A housing hangs beneath the left rear folding hinge of a cargo drone and shields the hinge's nut and a sensor.

Datum: the upright hinge axis, where it meets the flat underside of the hinge plate. Angles run from aft toward outboard.

- 3.5 mm tapping screws come down through the plate at 68 mm radius, at 28°, 128° and 240°.
- The nut and sensor reach 70 mm out and 40 mm down.
- A separate floor closes it 89 mm down, with a spigot 205.2 mm across and 3 mm high.
- A landing leg's plate, 76 mm square and 8 mm thick, lies against the hinge plate, centred 88 mm aft and 80 mm inboard; the leg, 45 mm across, runs down from its middle, going 50 mm aft and 25 mm outboard in every 100 mm.
- Two 3 mm cables drop in 16 mm aft and 87 mm inboard, and leave with the sensor's 2 mm lead outboard at 51.7°, 29 mm down, through a 12 mm grommet.
- Knobs nearby limit it to 130 mm radius, and the drone's belly limits it to 120 mm inboard.
- Rain and stones; 120 a year.

The drum only keeps off weather and stones, so it is moulded in ASA, which stands sunlight.

Its bore is 205.5 mm at the foot, a close fit for the floor's spigot, and its body 210 mm outside. Both faces have draft: the wall is 1.4 mm at the foot and thickens to about 3 mm near the top.

The top is a flange with a 144 mm opening, which clears the nut and sensor. Three screw bosses hang at that opening's edge, each under a 15 mm pad joined to the flange. They are 13 mm deep with a 2.7 mm pilot, so the screws cut their own threads.

A notch 52 mm deep gives the leg and its plate room, with 2 mm to spare round both. If it were as wide as the plate all the way down, it would leave the wall open on both sides of the leg and let in stones and spray: inboard by 15 mm under the plate and 35 mm at the notch's floor, outboard by 17 mm and 10 mm. So only its top 10 mm is that wide, and below them its floor slopes with the leg until the leg is clear of the wall. The notch is open upward, so that the drum leaves its mould and can be raised past the leg. This leaves up to 6 mm on the leg's outboard side, just under the plate. The hinge plate and the leg's plate roof these gaps, so only grit and a little spray can pass. One 20 mm hole in the flange lets the cables in, and a 12 mm hole in the wall takes their grommet. An upright raised band runs down the forward side.

The part in CadQuery (millimetres):

```python
"""Left hinge drum. The z axis is the hinge's, and the hinge plate's underside lies at z = 764; aft is +x and outboard -y. It is built as the right drum, then mirrored."""

import math
import cadquery as cq

Z = cq.Vector(0, 0, 1)
ARM_Z = 808
MOTOR_X = 765
REAR_MOTOR_Y = 880
REAR_X = 330
REAR_Y = 330
REAR_ANGLE = math.degrees(math.atan2(REAR_MOTOR_Y - REAR_Y, MOTOR_X - REAR_X))
BEAM_H = 80
BEAM_LOW = ARM_Z - BEAM_H / 2
YOKE_T = 4
YOKE_LOW = BEAM_LOW - YOKE_T
SMALL_GROMMET_D = 12
GUARD_LEAD_X = 346
GUARD_LEAD_Y = 243
GEAR_X = 135
LEG_PLATE = 76
LEG_PLATE_T = 8
LEG_SLEEVE_D = 45
LOOP = [cq.Vector(283, 250, YOKE_LOW - LEG_PLATE_T), cq.Vector(545, 380, 230)]
LEG_WAY = (LOOP[1] - LOOP[0]).normalized()  # down the leg
WALL, DRAFT, PILOT, BOSS_D = 1.8, 0.01, 2.7, 7.5  # moulded walls, their lean, and the hole and boss for a 3.5 tapping screw
DRUM_D = 210
DRUM_LOW = 675
DRUM_SCREW_R = 68
DRUM_SCREWS = (28, 128, 240)
DRUM_BAND_W, DRUM_BAND_ANGLE = 16, 195  # the upright band on its forward side


def polar(r, angle, about=(0, 0)):
    return (about[0] + r * math.cos(math.radians(angle)), about[1] + r * math.sin(math.radians(angle)))


def flared(low, u, v, length):
    """An upright prism over the rectangle u by v that widens as it rises."""
    w, h = u[1] - u[0], v[1] - v[0]
    growth = 2 * DRAFT * length
    return (
        cq.Workplane("XY", origin=((u[0] + u[1]) / 2, (v[0] + v[1]) / 2, low))
        .rect(w, h)
        .workplane(offset=length)
        .rect(w + growth, h + growth)
        .loft(ruled=True)
    )


def turned(profile):
    """A body of revolution about z through (diameter, z) points."""
    return cq.Workplane("XZ").polyline([(d / 2, z) for d, z in profile]).close().revolve(360, (0, 0), (0, 1))


DRUM_FOOT_D, DRUM_BORE = DRUM_D - 1.7, DRUM_D - 4.5  # at its lower edge
DRUM_PILOTS = [polar(DRUM_SCREW_R, a) for a in DRUM_SCREWS]
PILOT_DEPTH = 13


def drum_notch():
    """Room for the leg's plate, and below it for the leg. It is open upward, so that the drum can be moulded and raised past the leg."""
    leg = LOOP[0] + cq.Vector(GEAR_X - REAR_X, -REAR_Y, 0)
    half, reach = LEG_SLEEVE_D / 2 + 2, 60
    wide = half + 2 * DRAFT * reach
    plate_room = flared(leg.z - 2, (leg.x - LEG_PLATE / 2 - 2, 115), (-115, leg.y + LEG_PLATE / 2 + 2), 20)
    leg_room = (
        cq.Workplane(cq.Plane(leg, LEG_WAY.cross(Z).cross(LEG_WAY), LEG_WAY))  # square to the leg, its x upward
        .moveTo(0, half)
        .lineTo(reach, wide)
        .lineTo(reach, -wide)
        .lineTo(0, -half)
        .threePointArc((-half, 0), (0, half))
        .close()
        .extrude(80, both=True)
    )
    return plate_room.union(leg_room)


def drum_moulding():
    """Hangs under the rear hinge; built about the hinge's axis."""
    drum = turned([
        (DRUM_BORE, DRUM_LOW), (DRUM_FOOT_D, DRUM_LOW), (DRUM_D, YOKE_LOW - 5), (DRUM_D + 5, YOKE_LOW - 3), (DRUM_D + 5, YOKE_LOW - 1), (DRUM_D + 3, YOKE_LOW),
        (144, YOKE_LOW), (144, YOKE_LOW - WALL), (DRUM_BORE - 3.7, YOKE_LOW - WALL), (DRUM_BORE - 1.7, YOKE_LOW - WALL - 1),
    ])
    band = flared(DRUM_LOW, (DRUM_FOOT_D / 2 - 0.8, DRUM_FOOT_D / 2 + 1.8), (-DRUM_BAND_W / 2, DRUM_BAND_W / 2), YOKE_LOW - 2 - DRUM_LOW)
    drum = drum.union(band.rotate((0, 0, 0), (0, 0, 1), DRUM_BAND_ANGLE))

    tip_d = BOSS_D + 1
    root_d = tip_d + 2 * DRAFT * (PILOT_DEPTH - WALL)
    boss = turned([(0, -PILOT_DEPTH), (tip_d, -PILOT_DEPTH), (root_d, -WALL), (15, -WALL), (15, 0), (0, 0)])
    for x, y in DRUM_PILOTS:
        drum = drum.union(boss.translate((x, y, YOKE_LOW)))

    top = cq.Workplane("XY", origin=(0, 0, YOKE_LOW))
    pilots = top.pushPoints(DRUM_PILOTS).circle(PILOT / 2).extrude(-PILOT_DEPTH)
    guard_lead = top.center(GUARD_LEAD_X - REAR_X, GUARD_LEAD_Y - REAR_Y).circle(10).extrude(-WALL)
    return drum.cut(drum_notch()).cut(pilots).cut(guard_lead)


def make_right_hinge_drum():
    mouth = cq.Plane((*polar(DRUM_D / 2 + 1, REAR_ANGLE), 735), (0, 0, 1), (*polar(-1, REAR_ANGLE), 0))
    cable = cq.Workplane(mouth).circle(SMALL_GROMMET_D / 2).extrude(6)
    return drum_moulding().cut(cable)


def make_left_hinge_drum():
    return make_right_hinge_drum().mirror("XZ")


result = make_left_hinge_drum()
```
